A tiny motor drives the first wheel of a toy's gear train, and this gear sits on the motor's plain 0.8 mm shaft. Heights are from the mounting plate's front face: the shaft ends at 3.0 mm, and the wheel, with 30 teeth of module 0.3, 20 degree pressure angle and a profile shift of -0.2, lies from 0.5 to 1.8 mm with its axis 6.23 mm away. It must give a reduction of 2.5 to 1, run at 19,700 rpm in light grease and pass on the motor's stall torque of 0.6 mN m, with nothing but the shaft to hold it; 200,000 a year.

A 2.5 to 1 step against 30 teeth fixes 12 teeth. So few teeth come out thin at the root, so I shift the profile by +0.2, which matches the wheel's -0.2 and leaves the nominal centre distance unchanged.

Acetal runs quietly against its mate with little grease, and moulding gives the teeth in one shot. The load is small: 0.6 mN m at 1.8 mm radius is 0.33 N on a tooth.

The gear is 1.8 mm wide. Set 0.3 mm off the plate, it covers the 1.3 mm wheel with a margin at both sides, so end play never uncovers a tooth.

A press fit alone must hold it. The bore is 0.76 mm, held to 0.03 either way, so the grip on the shaft stays between 0.01 and 0.07 mm. Just over 1 mm of material remains between bore and tooth root to carry that stretch. Lead-ins at both ends let it go on either way round.

The part in build123d (millimetres):

```python
"""Pinion. z = 0 is its end toward the mounting plate, 0.3 mm in front of the plate's front face."""

from math import acos, cos, degrees, radians, sin, tan
from build123d import *

RING_MOTOR = (6, 12, 0.8, 4, 2.2)
PRESS = 0.04
MODULE, PRESSURE_ANGLE, SHIFT, BACKLASH, DEDENDUM = 0.3, 20, 0.2, 0.11, 1.45
PINION_TEETH = 12
PINION_W = 1.8


def polar(r, angle, centre=(0, 0)):
    return centre[0] + r * cos(radians(angle)), centre[1] + r * sin(radians(angle))


def turned(profile, arc=360):
    """A profile of (radius, height) revolved about Z; a part of a turn lies evenly about +X."""
    with BuildPart() as body:
        with BuildSketch(Plane.XZ.rotated((0, 0, -arc / 2 if arc < 360 else 0))):
            Polygon(*profile, align=None)
        revolve(axis=Axis.Z, revolution_arc=arc)
    return body.part


def toothed(teeth, shift):
    """A spur gear's outline, with a tooth on +X."""
    pitch, angle = MODULE * teeth / 2, radians(PRESSURE_ANGLE)
    base, root, tip = pitch * cos(angle), pitch - MODULE * (DEDENDUM - shift), pitch + MODULE * (1 + shift)
    thick = MODULE * (radians(90) + 2 * shift * tan(angle)) - BACKLASH / 2

    def half(r):
        roll = acos(min(base / r, 1))
        return degrees(thick / (2 * pitch) + tan(angle) - angle - tan(roll) + roll)

    radii = (root, pitch + MODULE * shift, tip)
    with BuildSketch() as outline:
        with BuildLine():
            for k in range(teeth):
                at, step = 360 * k / teeth, 360 / teeth
                ThreePointArc(*[polar(r, at - half(r)) for r in radii])
                Line(polar(tip, at - half(tip)), polar(tip, at + half(tip)))
                ThreePointArc(*[polar(r, at + half(r)) for r in radii[::-1]])
                Line(polar(root, at + half(root)), polar(root, at + step - half(root)))
        make_face()
    return outline.sketch


def bore(d, z0, z1, lead=0.15):
    """A hole with a lead-in at both ends."""
    return turned([(0, z0), (d / 2 + lead, z0), (d / 2, z0 + lead), (d / 2, z1 - lead), (d / 2 + lead, z1), (0, z1)])


with BuildPart() as pinion:
    extrude(toothed(PINION_TEETH, SHIFT), amount=PINION_W)
    add(bore(RING_MOTOR[2] - PRESS, 0, PINION_W), mode=Mode.SUBTRACT)

result = pinion.part
```
